The inner link of a robot finger is open along its back, and this piece closes the opening over a moving wire; two go on each hand, 100 a year. Take the finger's pivot as x at the origin, the finger running along +z and its back toward +y: the opening crosses the link's full width, its floor comes in from (y, z) = (20, 10) mm, outside the skin, turns at (12, 11.5), (9, 19), (8, 29) and (7.5, 35), each corner rounded as far as its sides allow, and then rises to an end at z = 43.5, which it meets at y = 9 in a corner of 1 mm radius, while the link's rounded skin is 18.6 mm wide and 13.5 mm back at z = 12, and 17 mm wide and 10.8 mm back at z = 37. The link is parted at x = 0 and must still open, the wire's slot there is 1.4 mm wide, and the piece sees knocks indoors but no grip load.

Nothing loads this piece, so its fit and look decide the shape. At 100 a year, sintered PA12 gives the curved back without a mould, printed with the show face up.

The outer surface follows the link's skin but stands 0.3 mm proud. Two sintered surfaces never meet quite flush, and a small step that always goes the same way looks intended. Round the rim the cover keeps 0.4 mm off the link, which leaves an even shadow gap, closed only for 5 mm in the middle of the end near the pivot, where the rib touches.

Only a rib 5 mm wide along the middle reaches the floor and the near end of the opening. It locates the cover lengthwise and gives the glue a land on each side of the wire's slot. Gluing the left side alone lets the link open. Two sintered parts may each be 0.2 mm out, so a rib exactly as long as the opening could be 0.4 mm too long, and would jam or ride up. The rib's far end therefore stops 0.4 mm short, at z = 43.1, and its 1 mm corner is moved back with it, as the edge left by a straight cut would still ride up the rounding at the opening's end. The shadow gap runs through at that end. The floor rises only gently there, so the cover is pushed toward the pivot, against the steep near end, while the glue sets. Sideways nothing locates the cover, and some 0.4 mm off centre would lose the step on one flank, so it is shifted until a fingertip feels the same step on both flanks, and taped to the link while the glue sets. On its centre line the cover is up to nearly 4 mm thick, so it needs no other ribs.

The part in CadQuery (millimetres):

```python
"""Short inner cover."""

import math
import cadquery as cq

SEAM = 0.4                              # shadow gap round a cover
COVER_PROUD, COVER_RIB = 0.3, 2.5

n = 41                                  # inner length
# Each row: z, x0, x1, y0, y1, n back, n front, mid
rows = ((-2, -9.5, 9.5, -10, 13.5, 2.4, 3.4, 1), (12, -9.3, 9.3, -9.5, 13.5, 2.3, 3.4, 1), (n - 20, -8.4, 8.4, -8.7, 12.2, 2.2, 3.4, 1),
        (n - 4, -8.5, 8.5, -8, 10.8, 2.2, 3.4, 0.5), (n + 10, -8.3, 8.3, -7.8, 9.8, 2.2, 3.4, 0.5))
seam = [(20, 10, 0), (12, 11.5), (9, 19), (8, n - 12), (7.5, n - 6), (9, n + 2.5, 1), (20, n + 2.5, 0)]


def section(z, x0, x1, y0, y1, n, mid):
    """The outline at height z, widest at y = mid. n (back, front): 2 an ellipse, 3 full, 6 nearly square."""
    x, half, edges = (x0 + x1) / 2, (x1 - x0) / 2, []
    for deep, power in zip((y1 - mid, y0 - mid), n):
        turns = [k * math.pi / 200 for k in range(201)]
        rise = [math.sin(t) ** (2 / power) if 0 < k < 200 else 0 for k, t in enumerate(turns)]
        fine = [cq.Vector(x + half * math.copysign(abs(math.cos(t)) ** (2 / power), math.cos(t)), mid + deep * r, z)
                for t, r in zip(turns, rise)]
        run = [0]
        for a, b in zip(fine, fine[1:]):
            run.append(run[-1] + (b - a).Length)
        points = []
        for k in range(1, 12):
            s = run[-1] * k / 12
            i = sum(r <= s for r in run) - 1
            points.append(fine[i] + (fine[i + 1] - fine[i]) * ((s - run[i]) / (run[i + 1] - run[i])))
        ways = [cq.Vector(0, math.copysign(run[-1] / 12, way * deep), 0) for way in (1, -1)]
        edges.append(cq.Edge.makeSpline([fine[0], *points, fine[-1]], tangents=ways, parameters=list(range(13)), scale=False))
    return cq.Wire.assembleEdges(edges)


def even(rows, count):
    """Rows at even steps, on curves that pass through the given ones and never overshoot them."""
    steps = [math.hypot(b[0] - a[0], max(abs(v - u) for u, v in zip(a[1:5], b[1:5]))) for a, b in zip(rows, rows[1:])]
    rates = [[(v - u) / h for u, v in zip(a, b)] for a, b, h in zip(rows, rows[1:], steps)]
    slopes = [rates[0], *([2 * p * q / (p + q) if p * q > 0 else 0 for p, q in zip(a, b)] for a, b in zip(rates, rates[1:])), rates[-1]]
    for i in range(count):
        s, k = i * sum(steps) / (count - 1), 0
        while k < len(steps) - 1 and s > steps[k]:
            s, k = s - steps[k], k + 1
        t, h = s / steps[k], steps[k]
        r = [(1 + 2 * t) * (1 - t) ** 2 * a + t * (1 - t) ** 2 * h * p + t * t * (3 - 2 * t) * b + t * t * (t - 1) * h * q
             for a, b, p, q in zip(rows[k], rows[k + 1], slopes[k], slopes[k + 1])]
        yield (*r[:5], (r[5], r[6]), r[7])


def body(rows, wall):
    """A smooth solid along Z through rows (z, x0, x1, y0, y1, n back, n front, mid), which runs past both ends.
    It lies inside the rows by wall; a negative wall stands proud."""
    near = [(rows[max(k - 1, 0)], rows[min(k + 1, len(rows) - 1)]) for k in range(len(rows))]
    rows = [[r[0], *(r[i] + wall * math.hypot(1, (b[i] - a[i]) / (b[0] - a[0])) * (1 if i % 2 else -1) for i in range(1, 5)), *r[5:]]
            for r, (a, b) in zip(rows, near)]
    rows[0][0] -= 1
    rows[-1][0] += 1
    return cq.Solid.makeLoft([section(*r) for r in even(rows, 12)])


def grown(corners, by):
    """The corners of an outline that lies so much further out."""
    points, out = [cq.Vector(c[0], c[1]) for c in corners], []
    way = math.copysign(1, sum(a.cross(b).z for a, b in zip(points, points[1:] + points[:1])))
    for k, corner in enumerate(corners):
        a, b = (points[k] - points[k - 1]).normalized(), (points[(k + 1) % len(points)] - points[k]).normalized()
        at = points[k] + (a + b).cross(cq.Vector(0, 0, way)) * (by / (1 + a.dot(b)))
        out.append((at.x, at.y, *(r and max(r + by * math.copysign(1, a.cross(b).z * way), 0.2) for r in corner[2:])))
    return out


def side_profile(corners, x0, x1, grow=0):
    """A (y, z, radius) outline extruded from x0 to x1; a corner with no radius is rounded as far as its sides allow."""
    corners = grown(corners, grow) if grow else corners
    points, count, arcs = [cq.Vector(c[0], c[1]) for c in corners], len(corners), []
    sides = [(points[k - 1] - at, points[(k + 1) % count] - at) for k, at in enumerate(points)]
    halves = [back.getAngle(on) / 2 for back, on in sides]
    wanted = [(c[2] / math.tan(h) if len(c) > 2 else 1000) * (h < 1.56) for c, h in zip(corners, halves)]
    for k, (at, (back, on), half) in enumerate(zip(points, sides, halves)):
        reach = min(wanted[k], *(side.Length - min(wanted[j % count], side.Length / 2) for side, j in ((back, k - 1), (on, k + 1))))
        middle = at + (back.normalized() + on.normalized()).normalized() * (reach * (1 - math.sin(half)) / math.cos(half)) if reach else None
        arcs.append((at + back.normalized() * reach, middle, at + on.normalized() * reach))

    profile = cq.Workplane("YZ", origin=(x0, 0, 0)).moveTo(arcs[0][0].x, arcs[0][0].y)
    for k, (_, middle, end) in enumerate(arcs):
        following = arcs[(k + 1) % count][0]
        if middle is not None:
            end = following if (following - end).Length < 0.05 else end
            profile = profile.threePointArc((middle.x, middle.y), (end.x, end.y))
        if k < count - 1 and (following - end).Length > 1e-6:
            profile = profile.lineTo(following.x, following.y)
    return profile.close().extrude(x1 - x0)


def shell_cover(rows, seam, land):
    """The cover on a link's back: it stands a little proud, and its rim is relieved to a shadow gap."""
    # The rib's far end stops short with its corner, as cover and link may both be sintered a little out
    rib = [*seam[:-2], *[(y, z - SEAM, r) for y, z, r in seam[-2:]]]
    return (
        side_profile(seam, -20, 20, -SEAM)
        .union(side_profile(rib, -land, land))
        .intersect(cq.Workplane(obj=body(rows, -COVER_PROUD)))
    )


result = shell_cover(rows, seam, COVER_RIB)
```
